A delivery robot's battery and motor driver come out downward through an opening in its steel floor plate, and this part closes it and carries the battery: 2.6 kg on a 170 x 110 mm base, with jolts of 3 g. From a datum midway between the drive wheels, y rearward, the opening is 172 mm wide from y = −96 to 23 and 154 mm wide from there to 121.5; the battery is centred at y = −40, its base level with the plate's underside. M4 threads wait in the plate at (±48, −104), (±94, −4) and (±94, 80). Screw heads of 14 mm stand out at (±70, −108) and (±96, 105), wheel openings begin at x = ±110, and nothing may hang more than 7 mm below the plate, which runs 27 mm above restaurant floors. The yearly need is 1,500.

The battery stands directly on this part, so it has to stay flat between its screws. At 3 g it presses with 2.6 × 9.81 × 3 = 77 N. Taken at mid-span between screws 188 mm apart, on a strip 110 mm wide, that bends 4 mm steel by about 0.1 mm at 12 MPa. Half the thickness would sag eight times as far.

A flat plate of mild steel, laser-cut and powder coated, needs no bend and no tool. With button heads it hangs about 6 mm below the floor plate, which leaves almost 21 mm over the ground.

The outline follows the opening and steps round its neighbours. At the front it narrows to 116 mm to pass between two screw heads, and at the rear to 168 mm for the other two. In between, ears reach out to x = ±102 for the side screws and stop 8 mm short of the wheel openings. Six 4.5 mm holes take the M4 screws. Nothing is wired to it, so it comes right off.

The model, in CadQuery:

```python
"""Hatch. Carries the battery; nothing is wired to it."""

import cadquery as cq

CLEAR = {2.9: 3.4, 3: 3.4, 3.5: 4.2, 4: 4.5, 5: 5.5, 6: 6.6, 8: 9}
HATCH_T, HATCH_SCREWS = 4, [(s * x, y) for s in (1, -1) for x, y in ((48, -104), (94, -4), (94, 80))]


def both(half):
    return half + [(-p[0], *p[1:]) for p in reversed(half)]


# Corners (x, y, radius)
outline = both([(58, -112, 5), (58, -99, 3), (90, -99, 5), (90, -13, 4), (102, -13, 5), (102, 90, 5), (84, 90, 4), (84, 125, 5)])

hatch = cq.Workplane("XY").polyline([(x, y) for x, y, _ in outline]).close().extrude(HATCH_T)

for radius in (3, 4, 5):
    corners = [(x, y) for x, y, r in outline if r == radius]
    hatch = (
        hatch.edges("|Z")
        .filter(lambda e: (round(e.Center().x, 3), round(e.Center().y, 3)) in corners)
        .fillet(radius)
    )

hatch = hatch.faces(">Z").workplane(origin=(0, 0, 0)).pushPoints(HATCH_SCREWS).hole(CLEAR[4])

result = hatch
```
